- Closes the front of a drone's battery case and holds the power plug, which meets a fixed socket as the pack is pushed home.
- Datum: the case's front edge, its centre line and its underside.
- The case is 76 x 96 mm outside with 2.2 mm corners, and 73.6 x 93.6 mm inside.
- Plug: body 21 x 10.2 mm, on the centre line, 87 mm above the underside. A shoulder 25 x 12.2 mm sits on its inner side.
- The cells reach 79.2 mm above the underside and begin 1.4 mm behind the front edge.
- A bulkhead stands 1.45 mm ahead of the front edge.
- The lid leads the pack into a bay mouth with 0.25 mm of play a side.
- Allow 50 N on the plug, both ways.
- 60 a year.

With 1.45 mm of room ahead, the lid is a plate 1.2 mm thick, sintered in PA12 and bonded to the case. It follows the case's outline, and a 1 mm chamfer round its front helps the pack find the bay.

A plate that thin holds a plug poorly. A tongue 2 mm deep and 14 mm high therefore backs it at the top, which makes the plug's window 3.2 mm deep. The tongue starts 80.6 mm up, just over the cells; lower down it would hit them. It is 73.2 mm wide, so it also centres the lid in the case with 0.2 mm a side.

The window is 21.2 x 10.4 mm, which leaves 0.1 mm for adhesive. Plugging in pushes on the bond: 50 N over 63 x 3.2 mm is 0.25 MPa. Unplugging pulls the plug's shoulder against the tongue, and with it the lid away from the case. The case's edge is only 1.2 mm wide and would peel, so adhesive also fills the 0.2 mm over the tongue and at its two ends: 50 N over (73.2 + 2 x 14) x 2 mm is 0.25 MPa in shear.

The part in FreeCAD (millimetres):

```python
"""Pack lid."""

import FreeCAD as App
import Part
from FreeCAD import Vector

BOND = 0.1
PACK_W, PACK_Y0, PACK_Z0, PACK_Z1, PACK_WALL = 76, -8, 26, 122, 1.2
PACK_LEAD_IN = 1
PLUG_Z = 113
PLUG_W = 21
PLUG_H = 10.2


def pad(width, length, start, end, at, r):
    """A block from y = start to y = end, centred on at (x, z), its corners rounded by r."""
    x, z = at
    box = Part.makeBox(width, end - start, length, Vector(x - width / 2, start, z - length / 2))
    corners = [e for e in box.Edges if abs(e.CenterOfMass.y - (start + end) / 2) < 1e-6]
    return box.makeFillet(r, corners)


def make_pack_lid():
    """Bonded into the case; the plug stands in its window. The front faces -y; the case's front edge lies at y = -6.8 and its underside at z = 26."""
    middle, height = (0, (PACK_Z0 + PACK_Z1) / 2), PACK_Z1 - PACK_Z0
    lid = pad(PACK_W, height, PACK_Y0, PACK_Y0 + PACK_WALL, middle, 2.2)
    front = [e for e in lid.Edges if abs(e.CenterOfMass.y - PACK_Y0) < 1e-6]
    lid = lid.makeChamfer(PACK_LEAD_IN, front)
    lid = lid.fuse(pad(PACK_W - 2 * PACK_WALL - 0.4, 14, PACK_Y0 + PACK_WALL, PACK_Y0 + PACK_WALL + 2, (0, PACK_Z1 - PACK_WALL - 7.2), 1))
    lid = lid.cut(pad(PLUG_W + 2 * BOND, PLUG_H + 2 * BOND, PACK_Y0, PACK_Y0 + PACK_WALL + 2, (0, PLUG_Z), 1))
    return lid.removeSplitter()


result = make_pack_lid()
Part.show(result)
```
